Three of these gears in each track drive carry power from a 16-tooth sun to a 62-tooth ring, both module 2.5 with a 25 degree pressure angle. Each turns at about 75 rpm on a fixed 30 mm pin, 48.75 mm from the sun's axis, on two drawn-cup needle bearings 37 mm outside and 26 mm wide. Thrust washers at its ends stand 60.3 mm apart. At peak torque each of its two meshes carries 13.6 kN, and the direction reverses whenever the machine does. Oil arrives through the pin, midway along the gear. The drive is sealed and filled with gear oil. The yearly requirement is 900 gears.

To fit between sun and ring, the gear has (62 - 16) / 2 = 23 teeth. Each tooth is pushed from one side by the sun and from the other by the ring, so it bends both ways in every turn. That calls for a tough core under a hard skin: 16MnCr5, turned, hobbed and case hardened.

A width of 60 mm leaves 0.3 mm of end play. With a form factor of about 0.40, the tooth root sees 13,600 / (60 x 2.5 x 0.40) = 227 MPa.

The bore is ground to 36.96 mm after hardening, for a press fit on the bearings. Each bearing goes in from its own end up to a rib, 7 mm wide and 33 mm inside. The rib keeps them apart, so oil from the pin can reach both. Some 7 mm of steel remains between the bore and the tooth roots. Both end faces are ground, because they run on the washers.

The model, in CadQuery:

```python
"""Planet. A needle bearing is pressed in from each end, up to the rib."""

import math
import cadquery as cq

MODULE = 2.5
PRESSURE_ANGLE = 25
PLANET_TEETH = 23
BACKLASH = 0.12
PLANET_W = 60
NEEDLES_OD = 37
NEEDLES_W = 26
PLANET_BORE = NEEDLES_OD - 0.04
PLANET_RIB_D = 33
NEEDLES_DEEP = NEEDLES_W + 0.5


def polar(r, degrees):
    return r * math.cos(math.radians(degrees)), r * math.sin(math.radians(degrees))


def half_section(outline):
    """The outline to revolve about z."""
    return cq.Workplane("XZ").polyline([(d / 2, z) for d, z in outline]).close()


GEAR_FORM = (MODULE, PRESSURE_ANGLE)


def flank(teeth, radii, thick, form):
    """(radius, half the tooth's angle in degrees) on an involute tooth that is so thick on its pitch circle. form: module and pressure angle."""
    pitch, pressure = form[0] * teeth / 2, math.radians(form[1])
    base = pitch * math.cos(pressure)
    return [(r, math.degrees(thick / (2 * pitch) + math.tan(pressure) - pressure - math.tan(a) + a)) for r in radii for a in [math.acos(base / max(r, base))]]


def toothed(teeth, root, tip, thick, form):
    """The outline of a spur gear or spline, with a tooth on +x."""
    foot = max(root, form[0] * teeth / 2 * math.cos(math.radians(form[1])))
    side, step = flank(teeth, (foot, (foot + tip) / 2, tip), thick, form), 360 / teeth
    (_, foot_half), (middle, middle_half), (_, tip_half) = side
    gear = cq.Workplane("XY").moveTo(*polar(root, -foot_half))
    for at in (k * step for k in range(teeth)):
        if foot > root:
            gear = gear.lineTo(*polar(foot, at - foot_half))
        gear = (
            gear.threePointArc(polar(middle, at - middle_half), polar(tip, at - tip_half))
            .threePointArc(polar(tip, at), polar(tip, at + tip_half))
            .threePointArc(polar(middle, at + middle_half), polar(foot, at + foot_half))
        )
        if foot > root:
            gear = gear.lineTo(*polar(root, at + foot_half))
        gear = gear.threePointArc(polar(root, at + step / 2), polar(root, at + step - foot_half))
    return gear.close()


def tip_d(teeth):
    return MODULE * (teeth + 2)


def spur(teeth):
    return toothed(teeth, MODULE * (teeth / 2 - 1.25), tip_d(teeth) / 2, math.pi * MODULE / 2 - BACKLASH, GEAR_FORM)


PLANET_SEAT = [(PLANET_BORE + 1, 0), (PLANET_BORE, 0.5), (PLANET_BORE, NEEDLES_DEEP), (PLANET_RIB_D, NEEDLES_DEEP)]

bore = half_section([(0, 0), *PLANET_SEAT, *[(d, PLANET_W - z) for d, z in PLANET_SEAT[::-1]], (0, PLANET_W)]).revolve(360, (0, 0, 0), (0, 1, 0))
planet = spur(PLANET_TEETH).extrude(PLANET_W).cut(bore)

result = planet
```
